Operators empty a cable stripping machine through its cabinet's front wall, which this part forms, from a floor sheet 87 mm above the ground up to a top sheet at 705 mm; both sheets are 400 mm wide with 22 mm corners. Measured from the front face, two corner posts of 31.75 mm square tube start 22 mm back, with their outer sides 397 mm apart overall, and the side walls start 40 mm back. A folded lintel of 3.04 mm steel runs from post to post: one leg lies level and is welded by its edge to the wall's back along the opening's top, the other stands 40 mm high against the posts' fronts. A flush door, 316 mm wide, reaches from the floor sheet to 549 mm above the ground and needs 2 mm of gap at its sides and top; hands pass its opening daily and lean on the wall when the machine is moved, and 150 are needed a year.

The wall has to follow the rounded corners and meet the side walls where something backs the joint. I therefore take it round both corners in one sheet of 1.52 mm low-carbon steel, with returns that end 40 mm back. The posts lie between 22 and 54 mm, so each seam sits on a post, where it can be welded and ground flush.

The doorway is 320 mm wide and open to the foot, because the door reaches the floor sheet and a sill would be in its way. Above it 154 mm of sheet remain and join the two sides; the lintel stiffens their lower edge when someone leans on it. Beside it only 18 mm are flat before the corner begins; the bend stiffens these strips, and the posts hold them.

The blank is laser-cut with its doorway and then rolled at the corners to 20.5 mm inside. The doorway's edges are broken by 0.3 mm on both faces for the hands, while edges that meet the floor sheet, the top sheet and the side walls stay square for welding. The panel is powder coated with the cabinet.

The part in CadQuery (millimetres):

```python
"""Front panel. z = 0 is its foot, 86.9 mm above the ground; y = 0 is its front face."""

import cadquery as cq

SHEET = 1.52
FLOOR_T = 1.9
DECK_T = 3.04
EDGE_BREAK = 0.3
CAB_W = 400
CAB_R = 22
CAB_Z0, CAB_Z1 = 85, 708
CAB_RETURN = 40  # the end panels reach this far round the corners; ground seam
WALL_Z0, WALL_Z1 = CAB_Z0 + FLOOR_T, CAB_Z1 - DECK_T
DOORWAY_W = 320
DOORWAY_Z = 551


def end_panel():
    height = WALL_Z1 - WALL_Z0
    inside = (
        cq.Workplane("XY", origin=(0, SHEET, 0))
        .box(CAB_W - 2 * SHEET, CAB_RETURN - SHEET, height, centered=(True, False, False))
        .edges("|Z and <Y")
        .fillet(CAB_R - SHEET)
    )
    return (
        cq.Workplane("XY")
        .box(CAB_W, CAB_RETURN, height, centered=(True, False, False))
        .edges("|Z and <Y")
        .fillet(CAB_R)
        .cut(inside)
    )


doorway_top = DOORWAY_Z - WALL_Z0
doorway = cq.Workplane("XY").box(DOORWAY_W, SHEET, doorway_top, centered=(True, False, False))

panel = end_panel().cut(doorway)

# Break the doorway's sides and top on both faces; the seams stay square
panel = (
    panel.edges("not |Y")
    .edges(
        cq.selectors.BoxSelector(
            (-DOORWAY_W / 2 - 1, -1, 1),
            (DOORWAY_W / 2 + 1, SHEET + 1, doorway_top + 1),
        )
    )
    .chamfer(EDGE_BREAK)
)

result = panel
```
